Customers bolt their tools to this part, the last one of a small robot arm. Its front must follow ISO 9409-1-31.5-4-M5: pilot 40 mm, recess 20 mm by 6 mm deep, four M5 on 31.5 mm, and a 5 mm dowel hole midway between two of them.

Its back sits on a gear output. Datum: that output's face on the axis. A 6 mm spigot stands out 2.5 mm, and there are three M3 threads on a 13 mm circle. On the same circle, 60° from a screw, a 3 mm dowel of unhardened steel (ISO 2338, 8 mm long) stands out 4 mm. Keep the part short, as its length adds to the wrist's lever. Nothing may stand up into the standard recess.

Peak torque is 11 N m, with 2 kg on the front. Tools are changed often, and beer and cleaner reach the face. We need 800 a year.

Threads that are used often, in a wet place, call for stainless steel; 303 is the grade that turns and taps easily. Face, pilot, recess and the 6 mm bore for the gear's spigot are turned in one chucking, so the tool runs true, then the holes are drilled, tapped and reamed.

The length is 12 mm. An M5 thread 8 mm deep needs about 11 mm with its drill point, and behind the 6 mm recess this leaves a 6 mm floor. The three M3 heads are sunk 3 mm into that floor and end level with it, so the recess stays free. Under each head 3 mm of steel remains.

Three small screws on a 13 mm circle can't be trusted with 11 N m by friction alone. So the dowel drives too: its hole is reamed with only 0.03 mm of play. If it took everything, it would carry 11 / 0.0065 = 1,700 N, or 240 MPa in shear. The gear's soft pin can yield from about 150 MPa, so it doesn't bear this. The gear's designer is therefore asked to press in a hardened pin of the same size, ISO 8734 3 m6 x 8, before the arm is built. Hardened through, it yields only above 500 MPa, and it fits the same reamed hole.

CAD program (CadQuery, mm):

```python
"""Tool flange. The origin is the middle of its front face and X points to the tool, so the gear output's face lies at X = -12."""

import math
import cadquery as cq

LEAD_IN = 0.5
PIN_SLIP = 0.03
PITCH = {2.5: 0.45, 3: 0.5, 4: 0.7, 5: 0.8}
CLEAR = {2.5: 2.9, 3: 3.4, 4: 4.5, 5: 5.5, 8: 9}
POINT = 0.5 / math.tan(math.radians(59))
FLANGE_D, FLANGE_T, FLANGE_RECESS, FLANGE_PCD = 40, 12, (20, 6), 31.5  # ISO 9409-1-31.5-4-M5
OUT_PCD, OUT_COUNT, OUT_SCREW, SPIGOT_D, DOWEL = 13, 3, 3, 6, 3
OUTPUT_GRIP = 3
FLANGE_FLOOR = FLANGE_T - FLANGE_RECESS[1]

FLANGE_FACE = cq.Workplane("YZ")
FLOOR_FACE = cq.Workplane("YZ", origin=(-FLANGE_RECESS[1], 0, 0))
OUTPUT_AT = cq.Workplane(cq.Plane((-FLANGE_T, 0, 0), (0, 1, 0), (-1, 0, 0)))


def hole_form(kind, d, depth, through=False):
    """What the tools leave of one hole."""
    r = d / 2
    mouth = [(0, 0), (r + LEAD_IN, 0), (r, -LEAD_IN)] if kind == "ream" else [(0, 0), (r, 0)]
    floor = [(0, -depth)]
    if not through:
        core, deeper = (d - PITCH[d], 2 * PITCH[d]) if kind == "tap" else (d - 0.2, 1)
        floor = [(core / 2, -depth), (core / 2, -depth - deeper), (0, -depth - deeper - POINT * core)]
    return (
        cq.Workplane("XZ")
        .polyline([*mouth, (r, -depth), *floor])
        .close()
        .revolve(360, (0, 0, 0), (0, 1, 0))
        .val()
    )


def make_tool_flange():
    outer, bore, recess = (FLANGE_D - 0.02) / 2, SPIGOT_D / 2, FLANGE_RECESS[0] / 2
    step = -FLANGE_RECESS[1]
    half_section = [
        (-FLANGE_T, outer - LEAD_IN),
        (-FLANGE_T + LEAD_IN, outer),
        (-LEAD_IN, outer),
        (0, outer - LEAD_IN),
        (0, recess + LEAD_IN),
        (-LEAD_IN, recess),
        (step, recess),
        (step, bore + LEAD_IN),
        (step - LEAD_IN, bore),
        (-FLANGE_T + LEAD_IN, bore),
        (-FLANGE_T, bore + LEAD_IN),
    ]
    flange = cq.Workplane("XY").polyline(half_section).close().revolve(360, (0, 0, 0), (1, 0, 0))

    tap = hole_form("tap", 5, 8)
    flange = (
        flange.copyWorkplane(FLANGE_FACE)
        .polarArray(FLANGE_PCD / 2, 45, 360, 4)
        .eachpoint(lambda loc: tap.moved(loc), True, "cut")
    )

    flange_dowel = hole_form("ream", 5, 7)
    flange = (
        flange.copyWorkplane(FLANGE_FACE)
        .pushPoints([(FLANGE_PCD / 2, 0)])
        .eachpoint(lambda loc: flange_dowel.moved(loc), True, "cut")
    )

    # The dowel only clocks a link on its reducer; in the small tool flange it also drives, and must be hardened.
    output_dowel = hole_form("ream", DOWEL + PIN_SLIP, FLANGE_FLOOR, True)
    angle = math.pi / OUT_COUNT
    flange = (
        flange.copyWorkplane(OUTPUT_AT)
        .pushPoints([(OUT_PCD / 2 * math.cos(angle), OUT_PCD / 2 * math.sin(angle))])
        .eachpoint(lambda loc: output_dowel.moved(loc), True, "cut")
    )

    return (
        flange.copyWorkplane(FLOOR_FACE)
        .polarArray(OUT_PCD / 2, 0, 360, OUT_COUNT)
        .cboreHole(CLEAR[OUT_SCREW], 6, FLANGE_FLOOR - OUTPUT_GRIP)
    )


result = make_tool_flange()
```
